Where the front half of a rover's sliding frame ends, two guide rods begin and a moving tube passes out. This block closes that end. Datum: the end plane of the fixed tube, on its axis; y to the rear, x across, z up.

- Fixed tube: 38.1 mm square, 2 mm wall; four M4 screws at y = -12, x = ±12, above and below.
- Moving tube: 22.2 mm round, on the axis. A felt ring, 29.9 x 3, wipes it at the rear.
- Guide rods: 12 mm, at x = ±30, z = 0, ends tapped M6. Together they bring up to 38 N m of bending.
- Sleeves on the rods, ending at y = 50 and 25 long, rest on the block's rear face.
- A rubber stalk, 8 mm across with an M3 x 6 stud, stands on that face at x = 30, z = -23.
- Blown sand and snow. Three a year.

The rods must leave parallel, so I cut both seats and the outline in one set-up on the mill, from 6061. The block is 25 mm thick, which brings its rear face to where the sleeves begin.

Each rod enters an 18 mm deep seat and is pulled home by an M6 screw through the remaining 7 mm. Half the bending, 19 N m, gives a peak pressure of about 6 x 19,000 / (12 x 18²) = 29 MPa in a seat. The screw heads sit outside the fixed tube, where a key reaches them.

At 84 mm wide the block leaves 6 mm outside each rod. It reaches down to z = -28 to seat the stalk, and its top corners are sloped off.

A 33.8 mm square spigot, 25 mm long, fills the tube and takes the four screws. The moving tube passes a 23 mm bore without touching it, and the felt sits in a 30 mm recess at the rear mouth, so sand is wiped off before it gets in.

CAD program (CadQuery, mm):

```python
"""Rod block. Ends the front spine; roots the guide rods and wipes the push tube."""

import cadquery as cq

PITCH = {2.5: 0.45, 3: 0.5, 4: 0.7, 5: 0.8, 6: 1, 8: 1.25}
CLEAR = {2.5: 2.7, 3: 3.4, 4: 4.5, 5: 5.5, 6: 6.6}
LEAD = 0.5  # lead-in chamfer of the rod seats
FELT_T = 3
SPINE = 38.1
SPIGOT = 33.8
SPIGOT_L = 25
SPIGOT_R = 2.5
SPIGOT_SCREW = 12
END_HOLLOW = 23
ROD_D = 12
ROD_X = 30
ROD_SEAT = 18
EAR_L = 25
EAR_W = 84
WIPER_D = 30
ROD_BLOCK = [(EAR_W / 2, -28, 5), (EAR_W / 2, 8, 8), (SPINE / 2 + 2, SPINE / 2, 3)]
SWITCH = 8
TARGET_STUD = 6
SWITCH_Z = -(SPINE + SWITCH) / 2


def both_sides(half):
    """An outline from its right half."""
    return half + [(-p[0], *p[1:]) for p in reversed(half) if p[0]]


def drilled_for(size, depth):
    """How deep the tap drill goes for a blind thread."""
    return depth + 2 * PITCH[size]


def tapped(places, size, depth):
    """Blind threads down from each current place."""
    return places.cboreHole(size - PITCH[size], size, depth, drilled_for(size, depth))


# The square plug that enters a spine tube
spigot = (
    cq.Workplane("XZ")
    .rect(SPIGOT, SPIGOT)
    .extrude(SPIGOT_L)
    .edges("|Y")
    .fillet(SPIGOT_R)
    .faces("<Y")
    .edges()
    .chamfer(1)
)

block = (
    cq.Workplane("XZ")
    .polyline([c[:2] for c in both_sides(ROD_BLOCK)])
    .close()
    .extrude(-EAR_L)
)
for _, z, radius in ROD_BLOCK:
    block = block.edges("|Y").filter(lambda e: abs(e.Center().z - z) < 1e-4).fillet(radius)
block = block.union(spigot)

# On the ZX plane a point is (z, x)
front = cq.Workplane("ZX", origin=(0, EAR_L, 0))
block = (
    block.copyWorkplane(front)
    .pushPoints([(0, 0)])
    .cboreHole(END_HOLLOW, WIPER_D, FELT_T + 0.3)
)
block = (
    block.copyWorkplane(front)
    .pushPoints([(0, -ROD_X), (0, ROD_X)])
    .cboreHole(CLEAR[6], ROD_D, ROD_SEAT)
    .faces(">Y")
    .edges("%CIRCLE")
    .filter(lambda e: abs(e.radius() - ROD_D / 2) < 1e-4)
    .chamfer(LEAD)
)
block = tapped(block.copyWorkplane(front).pushPoints([(SWITCH_Z, ROD_X)]), 3, TARGET_STUD + 1)

for s in (1, -1):
    side = cq.Workplane(cq.Plane((0, -SPIGOT_SCREW, s * SPIGOT / 2), (1, 0, 0), (0, 0, s)))
    screws = block.copyWorkplane(side).pushPoints([(-SPIGOT_SCREW, 0), (SPIGOT_SCREW, 0)])
    block = tapped(screws, 4, 7.2)

result = block
```
